An encoder rides on a motor's tail shaft. Its body must not turn, or the position reading turns with it, yet it has to follow the shaft's run-out of 0.05 mm and small movement along the axis without loading the encoder's bearings.

Fix it between two parallel faces, 0.3 mm apart along the axis:
- encoder: two M3 threads at x = ±21, y = 0, in 7 mm pads that stand 2 mm proud of its body, which is 58 mm across
- motor: two M3 threads at x = 0, y = ±34.5, in bosses at the rim of a recess 68 mm wide and 10 mm deep

Everything lies inside a 78 mm bore, and the encoder's 14 mm hollow shaft passes through the middle. The encoder weighs about 0.22 kg. It runs at up to 3,000 rpm and about 100 °C, for 20,000 hours. Make 3,000 a year.

The piece has to be soft in x, y and z but stiff in rotation. Two crossed pairs of leaves do that in one flat sheet. The pair at the encoder's screws bends in x, the pair at the motor's screws bends in y, and against turning all four work lengthwise.

Hard 301 strip, 0.3 mm thick, gives easily along the axis. The leaves are 0.9 wide and span 35. Each encoder pad hangs on two 14 mm lengths, so the stiffness in x is 4 × 12 × 190,000 × 0.0182 / 14³ = 60 N/mm. A run-out of 0.05 then puts only 3 N on the encoder.

The sheet is laser-cut, because the outline is fine and there is nothing to form. Slots beside the leaves, nowhere narrower than 2 mm, leave them free to move, and 1 mm radii where they meet pads and ears spread the stress. The ears end at 77 mm, inside the bore. An 18 mm hole clears the shaft by 2.

The model, in CadQuery:

```python
"""Torque arm. A frame between two crossed pairs of leaves: those to the encoder give in x, those to the motor in y, and all along the axis; against turning they act lengthwise.
About 65 N/mm radially, 2,100 N m/rad against turning"""

import math
import cadquery as cq

ENCODER_PCD = 42
ARM_T, ARM_PCD, ARM_BORE, ARM_EAR_W, ARM_PAD_D = 0.3, 69, 18, 8, 7
LEAF_W, LEAF_SPAN, LEAF_GAP, OUTER_LEAF_AT = 0.9, 35, 2, 27
CLEARANCE = {3: 3.4, 4: 4.5, 5: 5.5, 6: 6.6}


def polar(r, angle):
    return r * math.cos(math.radians(angle)), r * math.sin(math.radians(angle))


def on_circle(pcd, angles):
    return [polar(pcd / 2, a) for a in angles]


def on_pad(v):
    return abs(abs(abs(v.x) - inner) - LEAF_W / 2) < 0.01 and abs(v.y) < ARM_PAD_D


def on_ear(v):
    return abs(abs(v.y) - outer - LEAF_W / 2) < 0.01 and abs(v.x) < ARM_EAR_W


inner, outer, window = ENCODER_PCD / 2, OUTER_LEAF_AT, (ARM_PAD_D - LEAF_W) / 2 + LEAF_GAP

ears = cq.Workplane("XY").slot2D(ARM_PCD + ARM_EAR_W, ARM_EAR_W, 90).extrude(ARM_T)
windows = (
    cq.Workplane("XY")
    .rarray(2 * inner - LEAF_W - window, 1, 2, 1)
    .rect(window, LEAF_SPAN)
    .extrude(ARM_T)
    .edges("|Z")
    .fillet(LEAF_GAP / 2)
)
slots = (
    cq.Workplane("XY")
    .rarray(1, 2 * outer - LEAF_W - LEAF_GAP, 1, 2)
    .slot2D(LEAF_SPAN, LEAF_GAP)
    .extrude(ARM_T)
)
pads = (
    cq.Workplane("XY")
    .pushPoints(on_circle(ENCODER_PCD, (0, 180)))
    .circle(ARM_PAD_D / 2)
    .extrude(ARM_T)
)

arm = (
    cq.Workplane("XY")
    .rect(2 * inner + LEAF_W, 2 * outer + LEAF_W)
    .extrude(ARM_T)
    .edges("|Z")
    .fillet(4)
    .union(ears)
    .cut(windows)
    .cut(slots)
    .union(pads)
)
arm = (
    arm.edges("|Z")
    .filter(lambda e: on_pad(e.Center()) or on_ear(e.Center()))
    .fillet(LEAF_GAP / 2)
)
arm = (
    arm.faces(">Z")
    .workplane(origin=(0, 0, 0))
    .hole(ARM_BORE)
    .pushPoints(on_circle(ARM_PCD, (90, 270)) + on_circle(ENCODER_PCD, (0, 180)))
    .hole(CLEARANCE[3])
)

result = arm
```
